In a servo's gearbox, this pinion drives the output gear and is itself driven by a wheel fixed on it. It turns, greased, on a fixed hardened pin of 2.5 mm. At stall it passes on 1.38 N·m, rarely and for no more than 2 s; a third of that is the working load.

Take heights from the underside of the output gear. That gear has 32 teeth of module 0.5 (shift −0.35), is 4.4 mm wide and sits 10.55 mm away, for a ratio of 3.2:1. The wheel is 2.6 mm thick, starts at 4.65, and its hole can be cut to any shape. Another gear on the same pin ends at −0.15, and a bush faces down at 7.4. Both may be touched only near the pin. The yearly need is 10,000.

The ratio fixes ten teeth. With a shift of +0.45 they avoid a weak undercut foot and leave a root of 4.2 mm, so a 2.53 mm bore has a rim of 0.83 mm. That is thin for 549 N at the mesh, and the reason for hobbed and case-hardened 16MnCr5.

A key or a plain press fit for the wheel would cost rim or risk slipping. Instead the teeth run on through the wheel, turned down from 6.35 to 5.3 mm. Their flanks carry the torque, their ground tips centre the wheel, and the step is its stop. The stub's free end has a 0.3 mm lead-in.

A 4 mm collar, 0.1 mm high, ends the pinion on each side. The teeth thus stay off the neighbours, with 0.05 mm of float at each end. The bore runs with 0.03 mm of play for grease and is chamfered 0.15 mm at both mouths.

CAD program (CadQuery, mm):

```python
"""Third pinion. A pinion that turns on the centre pin; its bore is chamfered at both ends.
Here z = 0 is the bottom face of the servo's case; the output gear's underside is at z = 25.3."""

from math import acos, cos, pi, radians, sin, tan
import cadquery as cq

LEAD_IN, LEAD_IN_ANGLE, EDGE_BREAK = 0.3, 30, 0.15
FLARE = LEAD_IN * tan(radians(LEAD_IN_ANGLE))
MODULE, TEETH = 0.5, 10
PRESSURE_ANGLE = 20
SHIFT = 0.45
TIP_RELIEF = 0.1  # off the diameter, so that each tip keeps a land
THINNING = 0.01  # of each tooth; with the play on the pin and in the bushes, 0.5 degrees of backlash at the output
WHEEL_Z = 29.95  # underside of the wheel on the stub
PINION_Z = (25.3, 32.55)  # both ends of the pinion's teeth
STUB_D = 5.3
PIN_D = 2.5
GEAR_PLAY = 0.03
THRUST_D, THRUST_L = 4, 0.1


def polar(r, angle):
    return r * cos(angle), r * sin(angle)


def half_tooth(r):
    """Half the angle that an involute tooth takes up at radius r."""
    a = radians(PRESSURE_ANGLE)
    b = acos(min(1, MODULE * TEETH / 2 * cos(a) / r))
    return (pi / 2 + 2 * SHIFT * tan(a) - THINNING / MODULE) / TEETH + tan(a) - a - tan(b) + b


def toothed(workplane, tip):
    """An involute outline, with a tooth on +x."""
    root, top = MODULE * (TEETH / 2 - 1.25 + SHIFT), tip / 2
    foot = MODULE * TEETH / 2 * cos(radians(PRESSURE_ANGLE))
    flank = [(r, half_tooth(r)) for r in (foot + (top - foot) * f for f in (0, 0.15, 0.4, 0.7, 1))]
    pitch, heel, land = 2 * pi / TEETH, flank[0][1], flank[-1][1]
    outline = workplane.moveTo(*polar(root, -heel))
    for at in (k * pitch for k in range(TEETH)):
        rising = [polar(r, at - half) for r, half in flank]
        falling = [polar(r, at + half) for r, half in reversed(flank)]
        outline = (
            outline.lineTo(*rising[0])
            .spline(rising[1:], includeCurrent=True)
            .threePointArc(polar(top, at), polar(top, at + land))
            .spline(falling[1:], includeCurrent=True)
            .lineTo(*polar(root, at + heel))
            .threePointArc(polar(root, at + pitch / 2), polar(root, at + pitch - heel))
        )
    return outline.wire()


def turned(profile):
    """A round piece from its half section (radius, z)."""
    return cq.Workplane("XZ").polyline(profile).close().revolve(360, (0, 0, 0), (0, 1, 0))


start, end = PINION_Z
tip_d = MODULE * (TEETH + 2 + 2 * SHIFT) - TIP_RELIEF
teeth = toothed(cq.Workplane("XY", origin=(0, 0, start)), tip_d).extrude(end - start)

# The stub's free end, which leads into the wheel, and its shoulder.
stub_r = STUB_D / 2
around_stub = turned([(stub_r - FLARE, end), (stub_r, end - LEAD_IN), (stub_r, WHEEL_Z), (tip_d, WHEEL_Z), (tip_d, end)])

# Both ends of the pinion, with the collars that keep its teeth off its neighbours.
low, high = start - THRUST_L, end + THRUST_L
collars = cq.Workplane("XY", origin=(0, 0, low)).circle(THRUST_D / 2).extrude(high - low)

r = (PIN_D + GEAR_PLAY) / 2
bore = turned([(0, low), (r + EDGE_BREAK, low), (r, low + EDGE_BREAK), (r, high - EDGE_BREAK), (r + EDGE_BREAK, high), (0, high)])

result = teeth.cut(around_stub).union(collars).cut(bore)
```
